This cover closes a drone's payload bay while a camera ball is lowered through it. Datum, in mm: x from the centreline, y aft of the wing's leading edge, z above ground.

- Recess in the belly: y 43 to 240, with its seat at z 44. The bay's mouth above is 120 wide, from y 61 to 211.
- Flush with the fuselage: 160 wide with its bottom at z 20 at y 0, 160 and 21 at y 130, 150 and 27 at y 270.
- The camera, ⌀64, moves vertically at y 136, on a tray 76 square that comes down to z 37.
- Its frame reaches z 37 within x ±50 and y 154 to 192, and z 31.5 within x ±14 and y 176 to 192.
- ⌀10 × 3 magnets lie flush in the seat at y 52 and 230.
- Pulled off from below by one finger. Air suction 7 N.
- Outdoors, −10 to 55 °C; 200 a year.

Moulded EPO foam gives the curved belly at low mass. The piece is parted at its seat, and its hollow opens upward.

The hollow is 108 × 138 mm at its base and leaves a 5 mm floor behind y 102, about 4 mm below the camera's frame in the middle and over 1 mm at its corners. A tapered lip, 119 × 149 at its foot and 6 high, enters the bay's mouth and locates the cover.

The eye for the camera is 76 to 78 across where it passes the floor, so the ball has some 6 mm all round for sway. A second hole, of nominal ⌀22 at y 78, takes a finger. Both widen downward by 5°, which lets the mould's cores draw. Pockets for two magnets lie in the solid ends at y 52 and 230. Front and rear faces have 0.6 mm of gap.

The finger sets the floor's thickness ahead of y 102. It bears on the web between its hole and the eye, at y 93. Each pair of magnets holds with about 15 N, so a pull there that tilts the cover about its rear edge takes 15 × (187 + 9) / 146, some 20 N. The finger hole lies close to the hollow's front wall, which leaves the web about 7.6 mm wide and 20 long, and 20 × 20 / 8 = 50 N mm bends it. In a 5 mm floor that would be over 1.5 MPa, and EPO tears at about 0.4. So the floor is 13 mm thick there, up to z 34, and both holes go through it: 6 × 50 / (7.6 × 13²) = 0.23 MPa. It stays 3 mm below the camera's tray.

The model, in build123d:

```python
"""Payload hatch."""

import functools
import math
from build123d import *

PLAY = 0.2  # round what is glued into foam, and between printed pieces
NOSE_Y, NOSE_Z = -292, 86
BODY_ROWS = [(-270, 29, 59, 123, 2.1), (-230, 52, 42, 147, 2.2), (-170, 69, 30, 168, 2.4), (-90, 78, 22, 185, 2.7), (0, 80, 20, 194, 3.0),
             (130, 80, 21, 196, 3.2), (270, 75, 27, 181, 3.2), (400, 65, 46, 173, 3.1), (514, 55, 65, 160, 2.9), (620, 43, 85, 149, 2.6),
             (720, 29, 101, 142, 2.4), (760, 21, 108, 139, 2.3), (778, 10, 116, 134, 2.2)]
RING_FRONT = 508
CORE_WALL = 5
AVIONICS_SEAT = 182
PAYLOAD_HATCH = [(43, 0), (43, 44), (240, 44), (240, 0)]
PAYLOAD_HALF, PAYLOAD_FRONT, PAYLOAD_BACK = 60, 61, 211  # the bay's mouth, 120 x 150
MAGNET, MAGNET_HIGH = 10, 3
EYE_TOP, EYE_PLAY, FINGER_HOLE, FINGER_Y = 35, 6, 22, 78  # of the payload hatch
GRIP_TOP, GRIP_BACK = 34, 102  # its floor is thick ahead of there, to bear the finger's pull
MAGNETS = [(-213, 130, 1), (-39, 178, 1), (55, AVIONICS_SEAT, 1), (158, AVIONICS_SEAT, 1), (52, 44, -1), (230, 44, -1)]  # y, z, the side of the hatch
CAMBER = 0.04  # share of the chord
EDGE = 3  # thickness of trailing edges
ROOT_X = 100
BAND_OUT = 317
WING_ROWS = [(ROOT_X, -3, 170, 262, 159, 34), (BAND_OUT, 3, 170, 251, 159, 32), (950, 31, 165, 198, 158, 21.5)]
FILLET_ROWS = [(20, -26, 166, 292, 156, 46, 0.02), (62, -19, 168, 280, 157, 42, 0.026), (76, -9, 169, 268, 158, 37, 0.035),
               (88, -4, 170, 263, 159, 35, 0.038), (*WING_ROWS[0], CAMBER)]
GIMBAL_Y = 136
GIMBAL_D = 64


def fair(rows, at):
    """The row at that place, on smooth curves through the given rows that never overshoot them."""
    rates = [[(v - u) / (b[0] - a[0]) for u, v in zip(a, b)] for a, b in zip(rows, rows[1:])]
    slopes = [rates[0], *([2 * p * q / (p + q) if p * q > 0 else 0 for p, q in zip(a, b)] for a, b in zip(rates, rates[1:])), rates[-1]]
    k = next((k for k in range(len(rates)) if at <= rows[k + 1][0]), len(rates) - 1)
    h = rows[k + 1][0] - rows[k][0]
    t = (at - rows[k][0]) / h
    return tuple((1 + 2 * t) * (1 - t) ** 2 * a + t * (1 - t) ** 2 * h * p + t * t * (3 - 2 * t) * b + t * t * (t - 1) * h * q
                 for a, b, p, q in zip(rows[k], rows[k + 1], slopes[k], slopes[k + 1]))


def body_row(y):
    """The fuselage's row at y; the rows close in a round nose."""
    rows = [(0, 0, NOSE_Z, NOSE_Z, 2), *((math.sqrt(row[0] - NOSE_Y), *row[1:]) for row in BODY_ROWS)]
    return (y, *fair(rows, math.sqrt(y - NOSE_Y))[1:])


def body_section(y):
    """The left half of the fuselage's section."""
    _, half, bottom, top, n = body_row(y)
    middle, high = (top + bottom) / 2, (top - bottom) / 2
    turns = [math.pi * (k / 12 - 0.5) for k in range(13)]
    reach = [(abs(math.cos(t)) ** n + abs(math.sin(t)) ** n) ** (-1 / n) for t in turns]
    points = [Vector(half * r * math.cos(t), y, middle + high * r * math.sin(t)) for t, r in zip(turns, reach)]
    side = Edge.make_spline(points, [Vector(way * half * math.pi / 12, 0, 0) for way in (1, -1)], parameters=list(range(13)), scale=False)
    return Face(Wire([side, Edge.make_line(points[-1], points[0])]))


def lining_section(y, wall=CORE_WALL):
    """The fuselage's whole section, inside its wall."""
    _, half, bottom, top, n = body_row(y)
    side, floor, roof = (wall * math.hypot(1, b - a) for a, b in zip(body_row(y - 0.5)[1:4], body_row(y + 0.5)[1:4]))
    middle, high = (top - roof + bottom + floor) / 2, (top - roof - bottom - floor) / 2
    turns = [math.pi * (k / 12 - 1) for k in range(24)]
    reach = [(abs(math.cos(t)) ** n + abs(math.sin(t)) ** n) ** (-1 / n) for t in turns]
    points = [Vector((half - side) * r * math.cos(t), y, middle + high * r * math.sin(t)) for t, r in zip(turns, reach)]
    return Face(Wire([Edge.make_spline(points, periodic=True, parameters=list(range(25)))]))


def aerofoil(front, front_z, back, back_z, depth, camber=0.0, grown=0.0, edge=EDGE):
    """A NACA four-digit section with a blunt trailing edge, in the XY plane; grown moves it outward."""
    chord = back - front

    def point(turn):
        u = (1 - math.cos(turn)) / 2
        half = 5 * depth * (0.2969 * math.sqrt(u) - 0.126 * u - 0.3516 * u ** 2 + 0.2843 * u ** 3 - 0.1036 * u ** 4) + edge / 2 * u
        arch = camber * chord * (1 - ((u - 0.4) / (0.4 if u < 0.4 else 0.6)) ** 2)
        return Vector(front + chord * u, front_z + (back_z - front_z) * u + arch + math.copysign(half, turn))

    turns = [math.pi * (1 - k / 12) for k in range(25)]
    turns = [t * (1 - 0.3 * (t / math.pi) ** 2 * (1 - abs(t) / math.pi) ** 0.5) for t in turns]
    along = [(point(max(t - 0.01, -math.pi)) - point(min(t + 0.01, math.pi))).normalized() for t in turns]
    points = [point(t) + Vector(a.Y, -a.X) * grown for t, a in zip(turns, along)]
    skin = Edge.make_spline(points, parameters=list(range(25)))
    return Face(Wire([skin, Edge.make_line(points[-1], points[0])]))


def wing_section(row, camber=CAMBER, grown=0.0):
    return Plane.YZ.offset(row[0]) * aerofoil(*row[1:6], row[6] if len(row) > 6 else camber, grown)


@functools.cache
def fuselage_skin():
    """The left half of the fuselage, with the fillet that leads into the wing."""
    stations = [NOSE_Y + d for d in (0.3, 1.2, 3, 6, 11, 18, 28, 42, 60, 84, 112, 146, 184)] + list(range(-64, RING_FRONT + 1, 44))
    with BuildPart() as skin:
        loft([body_section(y) for y in stations])
        loft([wing_section(row) for row in FILLET_ROWS])
    return skin.part


@functools.cache
def lining():
    """The room inside the wall of fuselage and tail cone."""
    with BuildPart() as inside:
        loft([lining_section(y) for y in (-276, -266, -252, -232, -208, -180, -146, *range(-108, 774, 43))])
    return inside.part


def rod(diameter, start, end):
    way = Vector(end) - Vector(start)
    return Solid.make_cylinder(diameter / 2, way.length, Plane(start, z_dir=way))


def across(profile, x0, x1):
    """A side view (y, z) drawn out from x0 to x1."""
    with BuildPart() as prism:
        with BuildSketch(Plane.YZ.offset(x0)):
            Polygon(*profile, align=None)
        extrude(amount=x1 - x0, dir=(1, 0, 0))
    return prism.part


def magnet_seats(in_hatch):
    return [rod(MAGNET + PLAY, (0, y, z - side * way), (0, y, z + side * way * MAGNET_HIGH)) for y, z, side in MAGNETS for way in [1 if in_hatch else -1]]


def drilled(holes):
    """holes: start, direction, diameter, depth."""
    return [rod(diameter, at - along, at + along * depth) for at, along, diameter, depth in holes]


def moulding(body, pockets, holes=()):
    """A foam piece: its outer body, less what the mould's core forms, less the holes that are drilled."""
    with BuildPart() as piece:
        add(body)
        add(pockets, mode=Mode.SUBTRACT)
        if holes:
            add(drilled(holes), mode=Mode.SUBTRACT)
    return piece.part


def slice_of_skin(profile, half):
    with BuildPart() as left:
        add(fuselage_skin())
        add(across(profile, -1, half), mode=Mode.INTERSECT)
    with BuildPart() as whole:
        add(left.part)
        mirror(about=Plane.YZ)
    return whole.part


def eased(profile):
    """A hatch's side view, with a gap at its front and rear faces."""
    middle = sum(y for y, _ in profile) / len(profile)
    return [(y + math.copysign(0.6, middle - y) * (k in (0, 1, len(profile) - 2, len(profile) - 1)), z) for k, (y, z) in enumerate(profile)]


def payload_hatch():
    """The belly cover: hollow for the camera's carriage, with an eye for the ball and a finger hole to pull it off by."""
    top, middle, long = PAYLOAD_HATCH[1][1], (PAYLOAD_FRONT + PAYLOAD_BACK) / 2, PAYLOAD_BACK - PAYLOAD_FRONT
    with BuildPart() as body:
        add(slice_of_skin(eased(PAYLOAD_HATCH), 90))
        with BuildSketch(Plane.XY.offset(top)):
            with Locations((0, middle)):
                RectangleRounded(2 * PAYLOAD_HALF - 1, long - 1, 8)
        extrude(amount=6, taper=5)
        with BuildSketch(Plane.XY.offset(EYE_TOP)):
            for y, diameter in ((GIMBAL_Y, GIMBAL_D + 2 * EYE_PLAY), (FINGER_Y, FINGER_HOLE)):
                with Locations((0, y)):
                    Circle(diameter / 2)
        extrude(amount=-20, taper=-5, mode=Mode.SUBTRACT)
    with BuildPart() as hollow:
        with BuildSketch(Plane.XY.offset(20)):
            with Locations((0, middle)):
                RectangleRounded(2 * (PAYLOAD_HALF - CORE_WALL - 1), long - 2 * (CORE_WALL + 1), 4)
        extrude(amount=32, taper=-2)
        add(lining(), mode=Mode.INTERSECT)
        add(across([(60, 0), (GRIP_BACK + 2, 0), (GRIP_BACK, GRIP_TOP), (60, GRIP_TOP)], -60, 60), mode=Mode.SUBTRACT)  # the thick floor; its step leans, so that the core draws
    return body.part, [hollow.part, *magnet_seats(True)[4:]]


result = moulding(*payload_hatch())
```
